A folding drone arm should click open and click shut, with no lock for the customer to work. Your part is the spring that does it.

Measure from the arm's vertical hinge axis. The arm's root is round, 5.0 mm in radius, with a raised cam of 5.5 mm radius between the open and folded positions. The root is 6.5 mm high. The hull offers two flat posts facing the root, 6.07 mm from the axis. Their inner edges are 16 mm apart, and end walls stand 18.2 mm apart. Behind the middle there is room to bend.

At either end of travel the spring must still press on the root, so that the arm doesn't rattle, and it should take at least 100 N mm to turn the arm out. It is dropped in from above without fasteners. Four per drone, 800,000 a year.

The posts suggest a simple beam: a flat strip resting on its two ends, with a nose in the middle that rides on the root. It is 18 mm long, so it drops between the end walls with 0.2 mm to spare, and 5.8 mm wide.

In 0.3 mm strip its rate is 48EI/L³, about 30 N/mm over the 16 mm span. Before fitting, the nose would reach 4.7 mm from the axis, so the 5.0 mm root preloads it by 0.3 mm, or 9 N. On the cam it bends 0.8 mm and presses with 24 N. I estimate 115 N mm to turn the arm out, still to be measured.

The nose has 45° flanks and a rounded crest, so it climbs the cam from either side and doesn't cut the plastic.

Bending reaches about 1,100 MPa (24 x 16 / 4 / 0.087), so it takes extra-hard 301, blanked and formed in one run. That stress leaves little in hand and needs a cycling test.

The part in FreeCAD (millimetres):

```python
"""Detent leaf. It lies along x with its back on z = 0 and its nose upward, as it is before it is fitted."""

import math
import FreeCAD as App
import Part
from FreeCAD import Vector

LEAF_L = 18
LEAF_W = 5.8
LEAF_T = 0.3
LEAF_BEND = 1.2
LEAF_ANGLE = 45
LEAF_LEG = 0.4
LEAF_RISE = (2 * LEAF_BEND + LEAF_T) * (1 - math.cos(math.radians(LEAF_ANGLE))) + LEAF_LEG * math.sin(math.radians(LEAF_ANGLE))
LEAF_ROOT = (2 * LEAF_BEND + LEAF_T) * math.sin(math.radians(LEAF_ANGLE)) + LEAF_LEG * math.cos(math.radians(LEAF_ANGLE))


def polar(r, degrees, centre):
    return centre + Vector(r * math.cos(math.radians(degrees)), 0, r * math.sin(math.radians(degrees)))


inner, outer, turn = LEAF_BEND, LEAF_BEND + LEAF_T, LEAF_ANGLE
side = -LEAF_W / 2
crest, root = Vector(0, side, LEAF_RISE - inner), Vector(LEAF_ROOT, side, outer)

faces = []
for over, under in ((outer, inner), (inner, outer)):
    nose = [polar(over, 90 - turn * k, crest) for k in (-1, 0, 1)]
    heel = [polar(under, 270 - turn * k / 2, root) for k in (2, 1, 0)]
    right = [
        Part.LineSegment(nose[2], heel[0]).toShape(),
        Part.Arc(*heel).toShape(),
        Part.LineSegment(heel[2], Vector(LEAF_L / 2, side, outer - under)).toShape(),
    ]
    left = [e.mirror(Vector(0, 0, 0), Vector(1, 0, 0)) for e in reversed(right)]
    faces.append(left + [Part.Arc(*nose).toShape()] + right)
top, back = faces
right_end = Part.LineSegment(Vector(LEAF_L / 2, side, LEAF_T), Vector(LEAF_L / 2, side, 0)).toShape()
left_end = Part.LineSegment(Vector(-LEAF_L / 2, side, 0), Vector(-LEAF_L / 2, side, LEAF_T)).toShape()

profile = Part.Wire(top + [right_end] + back[::-1] + [left_end])
leaf = Part.Face(profile).extrude(Vector(0, LEAF_W, 0))

result = leaf
Part.show(result)
```
